We need the fixed-end housing for a 16 mm ball screw, 160 a year, the same on every slide of a scribing machine.

Take the screw's axis as datum, with x = 0 at its shoulder and x positive toward the motor. Two angular contact bearings, 28 outside and 16 long together, sit against that shoulder. A retainer plate, 36 square with a 23 hole, clamps their outer rings from the motor side with four M3 screws at ±13, ±13.

The housing stands in a channel 51 wide whose floor is 21 below the axis. The floor has M4 threads at x = −5 and 10, y = ±20, and two upright 5 mm pins at x = −3, y = ±10, standing 6 proud. A carriage passes 21 above the axis. The screw pushes up to 700 N either way. The pins alone must set the screw's line. Grease and some dust.

Thrust and position matter here, so the block is S235, milled with bearing seat, foot and flanks in one set-up. That keeps the axis parallel to the foot and at its height.

The seat is 28 by 15.6 deep. The 16 mm pair stands 0.4 proud, so the retainer presses on the rings and not on the block. Behind the seat a 10 mm lip with a 23 hole backs the outer rings and clears the screw.

The pins take 700 / (2 × 19.6) = 18 MPa in shear. Their holes lie under the lip, where the smaller bore leaves more metal. Thrust 21 above the floor tips the block with 14.7 N m; the far pair of M4 screws, 20 from the edge, holds that with about 370 N each.

Screw heads are sunk 8. The top, at 19, clears the carriage by 2, and the 50.6 width leaves 0.2 at each channel wall for the pins to decide.

The part in CadQuery (millimetres):

```python
"""Bearing block."""

import cadquery as cq

PITCH = {2: 0.4, 3: 0.5, 4: 0.7, 5: 0.8, 6: 1, 8: 1.25, 12: 1.5}
CLEAR = {2: 2.4, 3: 3.4, 4: 4.5, 5: 5.5, 6: 6.6, 8: 9}
SINK_D = {3: 6, 4: 8, 5: 10, 6: 11, 8: 15}
LEAD_IN = 0.5
CAP_DOWEL = 5
DOWEL_SUNK = 6.5
SLIP = 0.03
FLOOR = 9
AXIS = 30
CHANNEL = 51
FIXED_BEARING = (12, 28, 8)
PAIR_L = 2 * FIXED_BEARING[2]
HOUSING_LIP, HOUSING_L, HOUSING_TOP, HOUSING_MOUTH = 10, PAIR_L - 0.4, 19, 23  # the pair stands proud for its retainer
HOUSING_SCREW_X, HOUSING_SCREW_Y, HOUSING_SINK, HOUSING_DOWELS = (-5, 10), 20, 8, (-3, 10)
RETAINER_SCREWS = 13


def both(size, middle=0):
    return middle - size, middle + size


def spots(body, face, xs=(0,), ys=(0,)):
    """A grid of places on a face of the body."""
    points = [(x, y) for x in xs for y in ys]
    return body.faces(face).workplane(origin=(0, 0, 0)).pushPoints(points)


def tapped(body, m, depth, *places):
    """A blind thread, with its core hole two pitches deeper."""
    body = spots(body, *places).hole(m, depth)
    return spots(body, *places).hole(round(m - PITCH[m], 1), depth + 2 * PITCH[m])


def bored(body, d, depth, *places):
    """An H7 seat with its lead-in."""
    return spots(body, *places).cskHole(d, d + 2 * LEAD_IN, 90, depth=depth)


def reamed(body, d, depth, *places):
    """A blind H7 hole, drilled 1 deeper."""
    body = bored(body, d, depth, *places)
    return spots(body, *places).hole(d - 0.2, depth + 1)


block = (
    cq.Workplane("XY", origin=(-HOUSING_LIP, 0, FLOOR - AXIS))
    .box(HOUSING_LIP + HOUSING_L, CHANNEL - 0.4, HOUSING_TOP + AXIS - FLOOR, centered=(False, True, False))
    .edges("|X")
    .chamfer(LEAD_IN)
)
block = bored(block, FIXED_BEARING[1], HOUSING_L, ">X")
block = spots(block, ">X").hole(HOUSING_MOUTH)
block = tapped(block, 3, 7.5, ">X", both(RETAINER_SCREWS), both(RETAINER_SCREWS))
block = spots(block, ">Z", HOUSING_SCREW_X, both(HOUSING_SCREW_Y)).cboreHole(CLEAR[4], SINK_D[4], HOUSING_SINK)
block = reamed(block, CAP_DOWEL + SLIP, DOWEL_SUNK, "<Z", (HOUSING_DOWELS[0],), both(HOUSING_DOWELS[1]))

result = block
```
